This upper half closes a toy's greased gearbox. From the main shaft's axis (x right, y back) and the split plane, the 2 mm shaft ends at height 13. Pins of 2 mm stand at -4.8/13.2 and -4.8/27.2, ending at 4.6 and 7.1. Gears 23 mm across turn round the first two axes up to height 3.1, and one of 14.7 round the third up to 5.3. A motor lies along x at y 27.2 from x 8.8, 20 mm across and 15 over its level flats, 25 long, and must shed heat. Its end bosses are 6 and 10 across, its own pinion of 7.3 reaches back to x 0.8, and its tags, 6 apart, stand up to 10.5 at x 31.8 and carry a capacitor. A pinion 8.6 across climbs the shaft to 9.9; an outside crown gear meets it from behind, above 7.9, and its 22.4 mm rim hangs to 5.4 at y 8.7 to 11.6. The lid bolts to posts at ±22.7/0 and to case bosses at -17/25 and 17/12.4, and holds a display plate by horizontal screws at x ±8, y 17, height 11.2; the plate's foot, 1.8 thick with a slot 3.2 wide at x 0, stands on the lid just in front of y 17. It shares 110 N pressed on the toy; 200,000 yearly.

The lid must close over three axes whose shafts already stand in the case, so every bore has a funnel: 2.1 mm sockets for the two pins and a 2.1 mm journal for the shaft. It is moulded in ABS with 1.2 mm walls that follow the gears, low over the wheels and raised over the third gear.

Round the main shaft a stepped tower climbs to 13.4 mm above the split and carries the top journal. It is cut open 2.2 mm behind the axis, which lets the outside crown reach the pinion and lets the core form the inside without a slide.

Two ribs on each front ear lead the pressing load out to the posts. The display plate's bracket is 2 mm thick, and its screw places are notches open at the top, since cross holes would need side cores. Half a cradle holds the motor, with a 15 × 10 mm window over the flat for heat.

The part in CadQuery (millimetres):

```python
"""Gearbox lid, in the toy's axes: the main shaft's axis stands at X 0, Y -17, and the split plane lies at Z 25.4.

The carrier is the display plate, and the input gear is the outside crown gear."""

import math
import cadquery as cq

THIN = 1.2  # wall of the lid
LEAN = 2  # draft of the bosses round the pin sockets
DRAFT = 1
BOSS_DRAFT = 0.6
CLEAR_D = 2.4
FREE_D = 2.7
BOSS_D = 4.6


def tan(degrees):
    return math.tan(math.radians(degrees))


def step(start, length, bearing):
    """The place that lies a length from start, at a bearing clockwise from +Y."""
    return start[0] + length * math.sin(math.radians(bearing)), start[1] + length * math.cos(math.radians(bearing))


def both(half):
    """A symmetric outline from one half, which runs clockwise from the centre line to the centre line."""
    return half + [(-x, y) for x, y in half[-2:0:-1]]


def sides(*places):
    return [(side * x, y) for x, y in places for side in (-1, 1)]


CARRIER_T = 1.8
PINION = 12
WHEEL = 44
FINE = 0.5
THRUST = 0.2
SEATED = 0.05
SHAFT_D = 2
JOURNAL_D = 2.1
MAIN_AT, STAGE, STAGE_BEARING = (0, -17), FINE * (PINION + WHEEL) / 2, -20
STEP_AT = step(MAIN_AT, STAGE, STAGE_BEARING)
CROWN_AT = step(STEP_AT, STAGE, 0)
SPLIT_Z, LID_Z, HUMP_Z = 25.4, 30.2, 31.9
WHEEL_ROOM, CROWN_ROOM, PINION_ROOM = 12, 8.2, 4.3
GEAR_FOOT = 24.5
STEP_L = 4
MAIN_HUB_D = 4.4
MOTOR_D = 20
MOTOR_FLATS = 15
MOTOR_L = 25
MOTOR_NOSE = (6, 1.6)
MOTOR_TAIL = (10, 2)
MOTOR_X, MOTOR_PLAY, MOTOR_TAGS, MOTOR_VENT = CROWN_AT[0] + 13.6, 0.1, (3, 23), (15, 10)
TOWER_R, TOWER_Z, SPIRE_R, SPIRE_Z, TOWER_BACK = 9.5, 35, 6, 38.8, -14.8
LID_SCREWS, LID_SPIGOT, EAR_T = [(-17, 8), (17, -4.6)], 3.9, 1.4
FRONT_POSTS = sides((22.7, MAIN_AT[1]))
EAR_W = 7.6
PINS = {"step": (STEP_AT, 23, 7), "crown": (CROWN_AT, 21.5, 11)}  # place, foot and length: pressed into the case, steadied by the lid
PIN_PLAY = 0.1
SOCKET_D = 4
SOCKET_FLOOR = 0.9
FUNNEL = 0.5
KEY_W = 3
SLOT_PLAY = 0.1
CARRIER_SCREWS, BRACKET = sides((8, 36.6)), (23, 2, 39.2)  # the lid's bracket for the carrier: width, thickness, top


def cone(at, d, z0, z1, draft=BOSS_DRAFT):
    """A round boss or core pin, d across at z0; it narrows toward z1, or widens if the draft is negative."""
    high = abs(z1 - z0)
    way = cq.Vector(0, 0, math.copysign(1, z1 - z0))
    return cq.Workplane(obj=cq.Solid.makeCone(d / 2, d / 2 - tan(draft) * high, high, cq.Vector(*at, z0), way))


def rod(x, d, length):
    """A cylinder on the motor's axis, which runs from x toward +X."""
    return cq.Workplane("YZ", origin=(x, CROWN_AT[1], SPLIT_Z)).circle(d / 2).extrude(length)


def lead_in(d, z, at, size=FUNNEL):
    """The chamfer at the mouth of an upright bore, which runs up from z."""
    return cone(at, d + 2 * size, z, z + size + 0.1, 45)


def block(at, size, z0, z1, draft=DRAFT, corner=0.0):
    """A drafted block, of its full size at z0."""
    solid = cq.Workplane("XY", origin=(*at, z0)).rect(*size).extrude(z1 - z0, taper=draft)
    return solid.edges("not #Z").fillet(corner) if corner else solid


def motor_body(grow):
    """The upper half of the motor's can where it lies, grown by a play or a wall; its ends are drafted from the split."""
    length, middle = MOTOR_L + 2 * grow + 0.3, (MOTOR_X + MOTOR_L / 2, CROWN_AT[1])
    ends = block(middle, (length, 30), SPLIT_Z, SPLIT_Z + MOTOR_FLATS / 2 + grow)
    return ends.intersect(rod(0, MOTOR_D + 2 * grow, 50))


def gearbox_body(grow):
    """The rooms of the wheels, the crown and the motor above the split, grown by a wall."""
    low, high = LID_Z - THIN + grow, HUMP_Z - THIN + grow
    return (
        cone(MAIN_AT, 2 * (WHEEL_ROOM + grow), SPLIT_Z, low, DRAFT)
        .union(cone(STEP_AT, 2 * (WHEEL_ROOM + grow), SPLIT_Z, low, DRAFT))
        .union(cone(CROWN_AT, 2 * (CROWN_ROOM + grow), SPLIT_Z, high, DRAFT))
        .union(motor_body(MOTOR_PLAY + grow))
        .union(block((CROWN_AT[0] + 8 + (grow > 0) * 1.2, CROWN_AT[1]), (8.6 + 3 * grow, 2 * (PINION_ROOM + grow)),
                     SPLIT_Z, SPLIT_Z + PINION_ROOM + grow))
    )


def motor_vent():
    """The window through which a flat of the can sheds its heat."""
    return block((MOTOR_X + 2.5 + MOTOR_VENT[0] / 2, CROWN_AT[1]), MOTOR_VENT,
                 SPLIT_Z + MOTOR_FLATS / 2 - 1, SPLIT_Z + MOTOR_FLATS / 2 + 2, 0, 1)


def arm(start, end, width=BOSS_D + 1.4):
    """A flat lug with round ends."""
    middle = ((start[0] + end[0]) / 2, (start[1] + end[1]) / 2, SPLIT_Z)
    angle = math.degrees(math.atan2(end[1] - start[1], end[0] - start[0]))
    return cq.Workplane("XY", origin=middle).slot2D(math.dist(start, end) + width, width, angle).extrude(EAR_T)


STEP_TOP = GEAR_FOOT + STEP_L + THRUST
LID_ROOTS = [CROWN_AT, (LID_SCREWS[1][0], 3)]


def tower(grow):
    """The hood over the pinion that drives the input gear, open toward that gear."""
    return [cone(MAIN_AT, 2 * (TOWER_R + grow), LID_Z - 2, TOWER_Z + grow, 6),
            cone(MAIN_AT, 2 * (SPIRE_R + grow), LID_Z - 2, SPIRE_Z + 1.5 * grow, DRAFT)]


def tower_front():
    return block((0, TOWER_BACK - 15), (40, 30), LID_Z, SPIRE_Z + 1)


def lid_room():
    room = (
        gearbox_body(0)
        .union(rod(MOTOR_X - 3, MOTOR_NOSE[0] + SEATED, 4))
        .union(rod(MOTOR_X + MOTOR_L - 1, MOTOR_TAIL[0] + SEATED, 4))
    )
    front = tower_front().union(block((0, TOWER_BACK - 15), (40, 30), LID_Z - 2, LID_Z, 0))
    for body in tower(-THIN):
        room = room.union(body.intersect(front))
    room = room.union(cone(MAIN_AT, 2 * (SPIRE_R - THIN), LID_Z - 2, LID_Z, DRAFT))
    return room.cut(cone(STEP_AT, MAIN_HUB_D, LID_Z - THIN, STEP_TOP, DRAFT))


def gussets():
    """Ribs on the lid's front ears, which carry the pressing load out to the posts"""
    reach, ear = FRONT_POSTS[1][0], SPLIT_Z + EAR_T
    outline = both([(0, LID_Z), (WHEEL_ROOM + 2, LID_Z), (reach, ear + 0.6), (reach, ear), (0, ear)])
    ribs = cq.Workplane("XZ", origin=(0, MAIN_AT[1], 0)).polyline(outline).close().extrude(EAR_W, both=True)
    return [ribs.intersect(block((0, MAIN_AT[1] + way * (EAR_W - THIN - 0.4) / 2), (2 * reach + 1, THIN + 0.1), ear, LID_Z))
            for way in (-1, 1)]


def bracket():
    """The upright that the carrier is screwed to from behind, with notches that open upward"""
    wide, thick, top = BRACKET
    part = block((0, thick / 2), (wide, thick), LID_Z, top, BOSS_DRAFT).union(
        block((0, thick / 2), (wide, thick), SPLIT_Z, LID_Z, 0))
    for x, z in CARRIER_SCREWS:
        foot, high = z - CLEAR_D / 2, top - z + CLEAR_D
        narrow, broad = CLEAR_D / 2 - tan(DRAFT) * high, CLEAR_D / 2
        notch = (
            cq.Workplane("XZ")
            .polyline([(x - narrow, foot), (x + narrow, foot), (x + broad, foot + high), (x - broad, foot + high)])
            .close()
            .extrude(-thick)
        )
        part = part.cut(notch)
    return part


lid = gearbox_body(THIN)
for a, b in zip(LID_SCREWS, LID_ROOTS):
    lid = lid.union(arm(a, b))
lid = lid.union(arm(*FRONT_POSTS, EAR_W))
for rib in gussets():
    lid = lid.union(rib)
lid = lid.union(cq.Workplane("XY", origin=(0, 0, SPLIT_Z)).pushPoints(LID_SCREWS).circle(LID_SPIGOT / 2).extrude(-0.4))
for body in tower(0):
    lid = lid.union(body.intersect(tower_front()))
lid = lid.union(block((TOWER_R + 0.8, MAIN_AT[1] - 0.6), (3.4, 4), LID_Z - 0.5, TOWER_Z - 1.2, DRAFT, 0.8))

# the carrier's foot drops between these, onto a key
lid = lid.union(bracket()).union(
    block((1.5, -CARRIER_T - SLOT_PLAY - THIN / 2), (KEY_W + 3, THIN), LID_Z - 0.2, LID_Z + 1.8, 0))
lid = lid.union(block((0, -CARRIER_T / 2), (KEY_W, CARRIER_T + 1), LID_Z - 0.2, LID_Z + 1.8, 0))

sockets = [(at, foot + length + PIN_PLAY, mouth) for (at, foot, length), mouth in zip(PINS.values(), (STEP_TOP, HUMP_Z - THIN))]
for at, top, mouth in sockets:
    lid = lid.union(cone(at, SOCKET_D, mouth + 1, top + SOCKET_FLOOR, LEAN))
lid = lid.cut(lid_room()).cut(motor_vent())
for at, top, mouth in sockets:
    lid = lid.cut(cq.Workplane("XY", origin=(*at, top)).circle((SHAFT_D + PIN_PLAY) / 2).extrude(-3))
    lid = lid.cut(lead_in(SHAFT_D + PIN_PLAY, mouth, at))
lid = lid.cut(block((MOTOR_X + MOTOR_TAGS[1] - 0.6, CROWN_AT[1]), (4, 9), SPLIT_Z + 6, SPLIT_Z + 10, 0))
for places, d in (([MAIN_AT], JOURNAL_D), (LID_SCREWS, CLEAR_D), (FRONT_POSTS, FREE_D)):
    lid = lid.cut(cq.Workplane("XY", origin=(0, 0, SPLIT_Z - 1)).pushPoints(places).circle(d / 2).extrude(20))
lid = lid.cut(lead_in(JOURNAL_D, SPIRE_Z - 1.5 * THIN, MAIN_AT))

result = lid
```
